At the outer end of a drone's carbon arm, something must back the thin tube under its screws and guide the wires into the metal motor pod. All distances are from the tube's end face. The tube is 18 mm inside with a 1 mm wall; it has level cross holes for a pair of 2.2 × 6.5 mm tapping screws 24.4 mm inboard, and for a pair of 2.9 × 8 mm ones, which also hold the pod, 5.4 mm inboard. The pod's collar, 23.2 mm across, is glued round the tube there, under the heads of the 2.9 mm screws. Beyond the end face the pod has a round recess of 15.1 mm, 3.5 mm deep, then a 10.7 mm hole that opens into its round electronics room at 5.2 to 6.2 mm. Two wires of 3.4 mm, one above the other, and a 1.2 mm lead pass through. The rotor lifts 35 N, 24.6 mm beyond the end face. Salt water gets in; 8,000 are needed a year.

Tapping screws need something solid behind a 1 mm carbon wall, or they would crush it. PA6-GF30 holds their threads, doesn't corrode, and injection moulding suits 8,000 a year.

The body is 17.85 mm across, for a thin glue line, with a groove 0.5 mm deep that holds more glue. Inside, two ribs 5.4 mm wide stand beside the wires and take the screws. Their pilot holes are blind and stop 3 mm from the axis. The 6.5 mm screws end 3.5 mm from it and the 8 mm ones 3.6 mm, clear of the wires. Longer screws must not be fitted: they could break through the 0.4 mm of plastic behind the holes and cut a wire.

A 15 mm nose, 2.9 mm long, centres the pod on the tube. The pod screws lie on one level line 5.4 mm inboard, and the lift turns the pod about that line with 35 N × 30 mm = 1.05 N m. They can't resist this; the glued collar and nose do. The nose's middle is 6.85 mm from the screws, so alone it would bear 153 N, or 3.5 N/mm² over 15 × 2.9 mm, which is little for PA6-GF30. A 10.6 mm spout then lines the pod's hole to 5.2 mm, up to 1 mm short of the room, and keeps the wires about 1 mm clear of its metal edge. Its slot, 7.6 × 4.8 mm, fits the stacked wires closely and can be potted.

CAD program (build123d, mm):

```python
"""Tube plug. Backs the tube under the screws; its nose centres the pod, and its spout lines the pod's hole for the wires.

x runs outward along the arm from the middle of the aircraft, and z points up; the tube's end face is at x = 310.4 (TUBE_TO).
"""

from build123d import *

DRAFT = 1
TUBE_D = 20
TUBE_BORE = 18
TUBE_TO = 310.4
SPIGOT_D = TUBE_BORE - 0.15
TUBE_SCREWS_U, EAR_SCREW_U = (169, 286), 305
PLUG_FROM, PLUG_BORE, PLUG_RIB, PLUG_GROOVE_U, PLUG_GROOVE = 280, 13, 5.4, 295.5, 0.5
PLUG_NOSE_D, PLUG_NOSE_L, SPOUT_D, SPOUT_END, WIRE_SLOT = 15, 2.9, 10.6, 315.6, (7.6, 4.8)
PLUG_PILOT_END = 3  # the screws' holes are blind, and end short of the wires
PILOT_SMALL, PILOT_LARGE = 1.8, 2.4  # for tapping screws 2.2 and 2.9
SIDES = (1, -1)


def rod(start, end, d, end_d=None):
    """A cylinder or cone between two points."""
    way = Vector(end) - Vector(start)
    seat = Plane(start, z_dir=way)
    return Solid.make_cone(d / 2, end_d / 2, way.length, seat) if end_d else Solid.make_cylinder(d / 2, way.length, seat)


def outline(points, radius=0, on=Plane.XY):
    """A polygon with rounded corners; a third number in a point is that corner's own radius."""
    face = Face(Wire.make_polygon([p[:2] for p in points]))
    for p in points:
        if r := p[2] if len(p) > 2 else radius:
            face = face.fillet_2d(r, [face.vertices().sort_by_distance((*p[:2], 0))[0]])
    return on * (face if face.normal_at().Z > 0 else -face)


def oblong(x0, x1, y0, y1, radius=0, on=Plane.XY):
    return outline([(x0, y0), (x1, y0), (x1, y1), (x0, y1)], radius, on)


def across(x):
    """The plane of y and z at x."""
    return Plane.YZ.offset(x)


PLUG_FLOOR = TUBE_TO - 1


def wire_slot():
    with BuildPart() as slot:
        with BuildSketch(across(PLUG_FLOOR)):
            SlotOverall(*WIRE_SLOT, rotation=90)
        extrude(amount=SPOUT_END - PLUG_FLOOR)
    return slot.part


def plug_room():
    """The plug's bore, between the two ribs that take the screws."""
    with BuildPart() as room:
        add(rod((PLUG_FROM, 0, 0), (PLUG_FLOOR, 0, 0), PLUG_BORE + 0.6, PLUG_BORE))
        for s in SIDES:
            extrude(oblong(s * WIRE_SLOT[1] / 2, s * TUBE_D, -PLUG_RIB / 2, PLUG_RIB / 2, 1, across(PLUG_FLOOR)), PLUG_FROM + 2.5 - PLUG_FLOOR, taper=DRAFT / 2, mode=Mode.SUBTRACT)
        add(wire_slot())
    return room.part


spigot, nose, end, spout = SPIGOT_D / 2, PLUG_NOSE_D / 2, TUBE_TO + PLUG_NOSE_L, SPOUT_D / 2
groove = [(PLUG_GROOVE_U + u, spigot - deep) for u, deep in ((6.5, 0), (5, PLUG_GROOVE), (-5, PLUG_GROOVE), (-6.5, 0))]  # holds the glue
with BuildPart() as plug:
    with BuildSketch():
        Polygon((PLUG_FROM, 0), (SPOUT_END, 0), (SPOUT_END, spout), (end, spout), (end, nose - 0.4), (end - 0.4, nose), (TUBE_TO, nose), (TUBE_TO, spigot), *groove, (PLUG_FROM + 1, spigot), (PLUG_FROM, spigot - 0.6), align=None)
    revolve(axis=Axis.X)
    add(plug_room(), mode=Mode.SUBTRACT)
    for u, d in ((TUBE_SCREWS_U[1], PILOT_SMALL), (EAR_SCREW_U, PILOT_LARGE)):
        add([rod((u, s * PLUG_PILOT_END, 0), (u, s * TUBE_D, 0), d) for s in SIDES], mode=Mode.SUBTRACT)

result = plug.part
```
